On the fixed vertical spindle of a camera head, a gear has to stand clear above a ball bearing. Please design what goes between them. Datum is the top face of the bearing's inner ring, which is 25 mm in bore and 28.8 mm outside. The gear's underside lies 7.1 mm above it. The spindle is 20 mm across over that height. From the datum up to 4.1 mm, the frame turns around it with a hole of 34 mm. A locknut above clamps the whole stack, with up to 3 kN. The part stands still, indoors, in light grease. Quantity: 400 a year.

This is a clamped distance piece, so what counts is its length, its parallel ends and where it touches the bearing. I turn it from 6061 tube, 7.1 mm long.

The outside is 28 mm. That stays inside the inner ring's 28.8 mm, so it can't touch the shield or the turning outer ring, and it leaves 3 mm all round to the frame's hole. The bore is 20.1 mm, an easy slide over the spindle.

With my 0.3 mm chamfers, and a corner of about 0.3 mm at the bearing ring's own bore, the two touch between 25.6 and 27.4 mm, about 75 mm². At 3 kN that is 40 MPa, light for this alloy, so steel would add only weight. The chamfers also keep burrs off the two clamped faces.

CAD program (build123d, mm):

```python
"""Wheel spacer."""

from math import hypot
from build123d import *

SEAT_D = 20
HUB_D = 28
STACK_Z = 3
B_PAN = (25, 37, 7, 28.8)
DECK_UNDER, DECK_Z = 159, 165
PILOT_H = 2
PAN_BEARINGS = (122, DECK_UNDER + PILOT_H - B_PAN[2])
PRELOAD = 0.1


def bush_profile(outside, bore, length, edge=0.3):
    return [(outside, 0, edge), (outside, length, edge)], [(bore, 0, edge), (bore, length, edge)]


BEARING_END = PAN_BEARINGS[1] + B_PAN[2]
WHEEL_SPACER = bush_profile(HUB_D, SEAT_D + 0.1, DECK_Z + STACK_Z - BEARING_END + PRELOAD)


def contour(profile, inside=False):
    """A half section as (radius, z) points, with its chamfers."""
    rows = [(r[0] / 2, r[1], r[2] if len(r) > 2 else 0) for r in profile]
    beyond = 1 if inside else -1
    rows = [(rows[0][0] + beyond, rows[0][1], 0), *rows, (rows[-1][0] + beyond, rows[-1][1], 0)]
    points = []
    for before, (r, z, edge), after in zip(rows, rows[1:], rows[2:]):
        for other in (before, after) if edge else ((r, z),):
            far = hypot(other[0] - r, other[1] - z) or 1
            points.append((r + (other[0] - r) * edge / far, z + (other[1] - z) * edge / far))
    return points


def half_section(outside, inside=()):
    bore = contour(inside, True)[::-1] if inside else [(0, outside[-1][1]), (0, outside[0][1])]
    with BuildSketch(Plane.XZ) as section:
        Polygon(*contour(outside), *bore, align=None)
    return section.sketch


with BuildPart() as spacer:
    revolve(half_section(*WHEEL_SPACER), Axis.Z)

result = spacer.part
```
